A rocker with two road wheels swings 5 degrees each way on a fixed stainless pin, and needs a plain bearing that lasts in dirty water. The pin's journal is 19.92 mm in diameter and 28 mm long, between a 32 mm flange and a 24 mm end washer. Measured from the flange, O-rings sit in it at 3.5 and 24.5 mm, in grooves 2.6 mm wide at the surface, with grease between them. The rocker is a 12 mm aluminium plate whose inner face lies 2.25 mm from the flange; its bore can be made to suit. Up to 250 N acts on the wheels, 75 mm from the flange, so the bearing is tilted as well as loaded. Yearly need: 400.

Tilting is the real load. A bush only as long as plate and flange, 14 mm, would see about 26 MPa at its edge even if the inner O-ring groove under it carried too. I run it almost the whole journal, 27.5 mm. The wheel load then acts 61 mm from its middle. Even if only the 18.4 mm between the O-ring grooves carries, the edge pressure falls to 250 × 61 × 6 / (20 × 18.4²) = 13.5 MPa, plus 0.7 MPa from the load itself. The full 27.5 mm also covers both O-rings, so the grease stays in, and leaves 0.5 mm of end float.

The 2 mm flange, 32 mm across like the pin's, keeps the aluminium plate from rubbing. The seat is 25.05 mm for a press fit in a 25 mm bore. Beyond the plate the outside drops to 23.4 mm, so that end passes through the bore freely and stays within the end washer.

Phosphor bronze runs well on stainless steel at slow, short swings. Seat and bore are turned in one chucking and stay concentric.

CAD program (CadQuery, mm):

```python
"""Bogie bush. z = 0 lies on the rocker's inner face, 2.25 from the pin's flange, and z points to the end washer."""

import cadquery as cq

LEAD = 0.5
BOGIE_FLANGE = (32, 3)
BOGIE_JOURNAL = (20, 28)
BOGIE_BUSH = 25
BUSH_FLANGE = (24, 2)
LINK_T = 12
END_PLAY = 0.25
LINK_GAP = BUSH_FLANGE[1] + END_PLAY

top = BOGIE_JOURNAL[1] - LINK_GAP - END_PLAY
seat_d = BOGIE_BUSH + 0.05
neck_d = BOGIE_BUSH - 1.6
seat_lead = min(LEAD, 0.4 * (seat_d - neck_d) / 2)

flange = cq.Workplane("XY").circle(BOGIE_FLANGE[0] / 2).extrude(-BUSH_FLANGE[1]).edges("%CIRCLE").chamfer(LEAD)
seat = cq.Workplane("XY").circle(seat_d / 2).extrude(LINK_T).faces(">Z").edges().chamfer(seat_lead)
neck = cq.Workplane("XY").circle(neck_d / 2).extrude(top).faces(">Z").edges().chamfer(LEAD)

result = (
    flange.union(seat)
    .union(neck)
    .faces(">Z")
    .workplane(origin=(0, 0, top))
    .hole(BOGIE_JOURNAL[0])
    .edges("%CIRCLE")
    .edges(cq.selectors.RadiusNthSelector(0))
    .chamfer(LEAD)
)
```
